A drive wheel hangs on a swinging arm, and a coil spring presses the arm's end down. This part seats the spring on the arm.

1. The arm is 24 mm thick and 20 mm deep here, with a 20 mm hole through it, square to its flat top.
2. The spring is 40 mm outside and 32 mm inside. It presses with 308 N at rest and about 430 N at full travel, and must stay centred.
3. A fixed upright M10 rod runs through the middle of hole and spring. The arm swings 2.6° each way about a pivot 380 mm to the side and 30 mm below its top. The rod must never be touched.
4. At full travel a polyurethane sleeve, 25 mm outside and 11 mm inside, lands on top of this part.
5. It must not come loose when the spring is off. Dusty indoor use.
6. 2,000 a year.

The rod decides the bore. At full upward swing the top of the seat, 9 mm above the arm, moves sideways by 39 × sin 2.6° + 380 × (1 − cos 2.6°) = 2.2 mm. An 18 mm bore gives 4 mm round the rod at rest and keeps 1.8 mm there.

The part is round throughout, so it is turned from free-cutting steel bar and zinc plated. A plug 10 mm long and 20.04 mm across presses into the arm's hole and keeps the seat in place without the spring. Its wall is only 1 mm, but the spring's force goes through the 40 mm flange, 4 mm thick, which rests on the arm.

A 31 mm spigot, 5 mm high, centres the coil with 0.5 mm all round. The sleeve lands on the spigot's flat end, between the bore and 25 mm. Chamfers lead the plug into the arm and the spigot into the spring.

CAD program (CadQuery, mm):

```python
"""Spring seat."""

import cadquery as cq

SEAT_D, SEAT_T, SEAT_BORE, SEAT_PLUG, SPIGOT_D, SPIGOT_H = 40, 4, 18, 20, 31, 5  # the bore swings clear of the rod
PRESS = 0.04


def spigot():
    return [(SEAT_D / 2, 0), (SEAT_D / 2, SEAT_T), (SPIGOT_D / 2, SEAT_T), (SPIGOT_D / 2, SEAT_T + SPIGOT_H - 1), (SPIGOT_D / 2 - 1, SEAT_T + SPIGOT_H)]


def seat_plug():
    r = (SEAT_PLUG + PRESS) / 2
    return [(r - 0.5, -10), (r, -9), (r, 0)]


points = [(SEAT_BORE / 2, seat_plug()[0][1]), *seat_plug(), *spigot(), (SEAT_BORE / 2, SEAT_T + SPIGOT_H)]

result = cq.Workplane("XZ").polyline(points).close().revolve(360, (0, 0), (0, 1))
```
